Where a drone's leg meets its landing skid we need a joint between two aluminium tubes, both 20 mm outside with a 1 mm wall. Origin: where their axes cross, at a right angle.

The skid runs straight through. The leg comes from above and its end stops 13 mm from the skid's axis. Both tubes are glued in. Each also gets one 3.2 mm blind rivet from the outer side: on the skid 17 mm from the origin, on the leg 35 mm up.

A clumsy landing on one foot pushes the skid against the nearer leg with 1.3 kN, and pulls it from the farther one with 0.7 kN. Any joint may be either. It stands in wet grass and pesticide. The maker builds 1,200 a year and has no welding fixture for thin tube.

Glass-filled nylon, PA6-GF30, is tough enough and glues and rivets without heat near the thin tubes. At 1,200 a year a small injection mould pays.

The run is 24 mm outside and 50 mm long. The branch is 23.4 mm outside and ends 46 mm from the origin, so the leg sits 33 mm deep. Its bore steps down to 16.85 mm at the leg's end. That ledge takes the push on the full ring of the tube: 1,300 N on 60 mm² is 22 MPa. The pull goes into some 2,070 mm² of glue at about 0.3 MPa, with the rivet behind it.

Three cores form the bores, two from the run's ends and one from the branch. Each has 0.55° of draft, so the bores start at 20.1 mm and open toward their mouths, where glue fills the gap. The thinnest wall, at the branch's mouth, is 1.3 mm. The 3.3 mm rivet holes are drilled afterwards.

The model, in build123d:

```python
"""Skid tee. x points up the leg, z along the skid, and y to the outer side."""

import math
from build123d import *

UP = (Align.CENTER, Align.CENTER, Align.MIN)


def tan(degrees):
    return math.tan(math.radians(degrees))


SLIP = 0.1  # play of a tube in its socket
LEG_D = 20
TEE_D, TEE_L, TEE_BRANCH_L, TEE_WALL, TEE_RIVET = 24, 50, 46, 1.7, 17
SKID_TEE_FLOOR = 13
TEE_BOLT = 35
TEE_DRAFT = 0.55
RIVET_HOLE = 3.3


def drill(at, along, d, depth):
    """A hole from a point, in the part that is being built."""
    with Locations(Location(Plane(at, z_dir=along))):
        Cylinder(d / 2, depth, align=UP, mode=Mode.SUBTRACT)


def flat(points, plane=Plane.XY):
    """A face through corner points."""
    return Face(Wire.make_polygon([plane.from_local_coords(p) for p in points]))


def lathe_section(points):
    """Half the section of a round piece, from (diameter, z) corners."""
    return flat([(d / 2, z) for d, z in points], Plane.XZ)


SKID_BRANCH = Plane((0, 0, 0), z_dir=(1, 0, 0))


def tee_body(branch, d):
    """The outside of a tee: its run lies along z, and its branch takes a tube of diameter d."""
    with BuildPart() as body:
        Cylinder(TEE_D / 2, TEE_L)
        with Locations(branch):
            Cylinder(d / 2 + TEE_WALL, TEE_BRANCH_L, align=UP)
    return body.part


def skid_tee_cores():
    """The bores, each with draft toward its mouth: the run's upper and lower half, and the branch."""
    bore, throat, widen = LEG_D + SLIP, LEG_D - 2 * TEE_WALL, 2 * tan(TEE_DRAFT)
    run = [(0, 0), (bore, 0), (bore + 2 * TEE_L * widen, 2 * TEE_L), (0, 2 * TEE_L)]
    branch = [(0, 0), (throat, 0), (throat + SKID_TEE_FLOOR * widen, SKID_TEE_FLOOR), *((d, SKID_TEE_FLOOR + z) for d, z in run[1:])]
    return [Solid.revolve(lathe_section(points), 360, Axis.Z).moved(place) for points, place in ((run, Pos()), (run, Rot(180, 0, 0)), (branch, Location(SKID_BRANCH)))]


with BuildPart() as tee:
    add(tee_body(SKID_BRANCH, LEG_D))
    add(skid_tee_cores(), mode=Mode.SUBTRACT)
    drill((0, 0, TEE_RIVET), (0, 1, 0), RIVET_HOLE, TEE_D)
    drill((TEE_BOLT, 0, 0), (0, 1, 0), RIVET_HOLE, TEE_D)

result = tee.part
```
